Three pins carry the planet gears of a gear motor's first stage, which makes 7,500 pins a year. Measured from the face of the carrier that the planets run on, each pin is held in a 12 mm hole through the 10 mm thick carrier, and on the other side it takes a needle cage of 14 mm bore with a 10 mm wide planet between two 1.5 mm washers, with 0.3 mm of end play; the next stage's pins pass 2 mm beyond the carrier's far face. The planet turns on the pin at about 1,100 rpm in splashed gear oil and loads it with 184 N, centred 6.65 mm from the face, in either direction.

The needles roll directly on the pin, so its surface has to be hard and round: 16MnCr5, turned, case-hardened and ground to 14 mm for the cage. Strength doesn't set the diameter. At the 12 mm spigot the bending stress is only 184 x 6.65 / 171 = 7 MPa.

The spigot is 12.04 mm and is pressed into the carrier's 12 mm hole. The step up to 14 mm stops on the carrier's face and so sets the depth. The spigot ends 0.5 mm inside the far face, clear of the next stage's pins, and its tapered end leads it into the hole.

A circlip holds the planet on. Its groove starts 10 + 2 x 1.5 + 0.3 = 13.3 mm from the step, which gives the end play asked for. The pin ends at 16 mm and leaves a 1.6 mm land outside the groove.

The part in build123d (millimetres):

```python
"""First pin."""

from build123d import *

CIRCLIPS = {14: (13.4, 1, 2.1), 16: (15.2, 1, 2.2), 34: (32.3, 1.5, 3.8),  # DIN 471: groove, thickness, band
            47: (49.5, 1.75, -4.4), 72: (75, 2.5, -6.4)}  # DIN 472
CLIP_PLAY = 0.1
PLANET_W = (10, 17)
CARRIER_T = (10, 14)
PIN_PRESS = 0.04
PIN_D = 14
PIN_SPIGOT = 12
WASHER_T = 1.5
END_PLAY = 0.3


def outline(points, plane=Plane.XZ):
    """A sketch through points (u, v) or (u, v, corner radius)."""
    with BuildSketch(plane) as sketch:
        with BuildLine():
            Polyline([p[:2] for p in points], close=True)
        make_face()
        for u, v, radius in (p for p in points if len(p) == 3):
            fillet(sketch.vertices().sort_by_distance((u, v, 0))[0], radius)
    return sketch.sketch


def turned(profile, mode=Mode.ADD):
    """Revolves what lies between the axis and a profile of (r, z)."""
    revolve(outline([(0, profile[0][1]), *profile, (0, profile[-1][1])]), Axis.Z, mode=mode)


def circlip_groove(size, z):
    groove, thickness, band = CIRCLIPS[size]
    with BuildSketch(Plane.XZ) as section:
        with Locations((groove / 2 + band / 2, z)):
            Rectangle(abs(band), thickness + CLIP_PLAY, align=(Align.CENTER, Align.MIN))
    revolve(section.sketch, Axis.Z, mode=Mode.SUBTRACT)


PIN_CLIP = [width + 2 * WASHER_T + END_PLAY for width in PLANET_W]


def pin_profile(stage):
    spigot, journal, foot, top = (PIN_SPIGOT + PIN_PRESS) / 2, PIN_D / 2, 0.5 - CARRIER_T[stage], PIN_CLIP[stage] + 2.7
    return [(spigot - 0.4, foot), (spigot, foot + 1), (spigot, 0), (journal, 0), (journal, top - 0.4), (journal - 0.4, top)]


def make_pin(stage):
    with BuildPart() as pin:
        turned(pin_profile(stage))
        circlip_groove(PIN_D, PIN_CLIP[stage])
    return pin.part


result = [make_pin(stage) for stage in list((0, 1))[0:1]][0]
```
